Speed controllers on a drone shed their heat into the frame's plate, and each must be held down firmly on its thermal pad. One piece per controller, 200 a year.

Datum: the controller's centre on the plate's top face.

- The controller is 25.2 x 55.6 x 11.3 mm and weighs 26 g. The pad under it is 2 mm thick and wants about 0.45 mm of squeeze.
- The plate is 1.5 mm aluminium. On the controller's outer side it is solid only on a strip 18 mm wide, across the controller's middle. It is free to 30 mm inward and 31 mm outward, but from 18 mm inward a circuit board lies 6.5 mm above it.
- Battery straps slide past 3 mm below the plate's underside, so fixings must end well short of them.
- Leads leave both short ends of the controller.
- A hard landing pulls with about 22 N.

A hat-shaped strap over the controller's middle leaves both ends free for leads. It is cut from 1 mm 5052 sheet, which takes the tight bends, and is 14 mm wide to stay on the 18 mm strip.

The height inside sets the squeeze: 11.3 + 2 - 0.45 = 12.85 mm. Screwing the feet down flat therefore gives much the same pressure each time. The inside is 28 mm wide, which leaves 1.4 mm each side of the controller.

The feet reach 28 mm from the centre, with a 3.4 mm hole 23 mm out in each. An M3x4 screw passes 1 mm of foot, 1.5 mm of plate and a 1.5 mm clinch nut, and ends flush, 1.5 mm above the straps.

The part in CadQuery (millimetres):

```python
"""Controller clamp."""

import cadquery as cq

SHEET, THIN_SHEET = 1.5, 1  # the frame's plate, and this clamp, which is bent to an inside radius of its thickness
M3_CLEAR = 3.4
ESC_SIZE = (25.2, 55.6, 11.3)
ESC_PAD_T = 2
HAT_IN, HAT_W, HAT_SCREW, HAT_END, PAD_SQUEEZE = 28, 14, 23, 28, 0.45
HAT_H = ESC_SIZE[2] + ESC_PAD_T - PAD_SQUEEZE

wall, foot, top = (HAT_IN + THIN_SHEET) / 2, THIN_SHEET / 2, HAT_H + THIN_SHEET / 2
inside, outside = HAT_IN / 2, HAT_IN / 2 + THIN_SHEET

clamp = (
    cq.Workplane("XZ")
    .polyline([
        (-HAT_END, 0), (-inside, 0), (-inside, HAT_H), (inside, HAT_H), (inside, 0), (HAT_END, 0),
        (HAT_END, THIN_SHEET), (outside, THIN_SHEET), (outside, HAT_H + THIN_SHEET),
        (-outside, HAT_H + THIN_SHEET), (-outside, THIN_SHEET), (-HAT_END, THIN_SHEET),
    ])
    .close()
    .extrude(HAT_W / 2, both=True)
)

# the bends: inside radius, then outside radius
clamp = (
    clamp.edges("|Y")
    .filter(lambda e: abs(e.Center().x) < wall + THIN_SHEET and foot < e.Center().z < top)
    .fillet(THIN_SHEET)
)
clamp = (
    clamp.edges("|Y")
    .filter(lambda e: abs(e.Center().x) < wall + THIN_SHEET and not foot < e.Center().z < top)
    .fillet(2 * THIN_SHEET)
)

screws = (
    cq.Workplane("XY")
    .pushPoints([(-HAT_SCREW, 0), (HAT_SCREW, 0)])
    .circle(M3_CLEAR / 2)
    .extrude(2 * SHEET, both=True)
)

result = clamp.cut(screws)
```
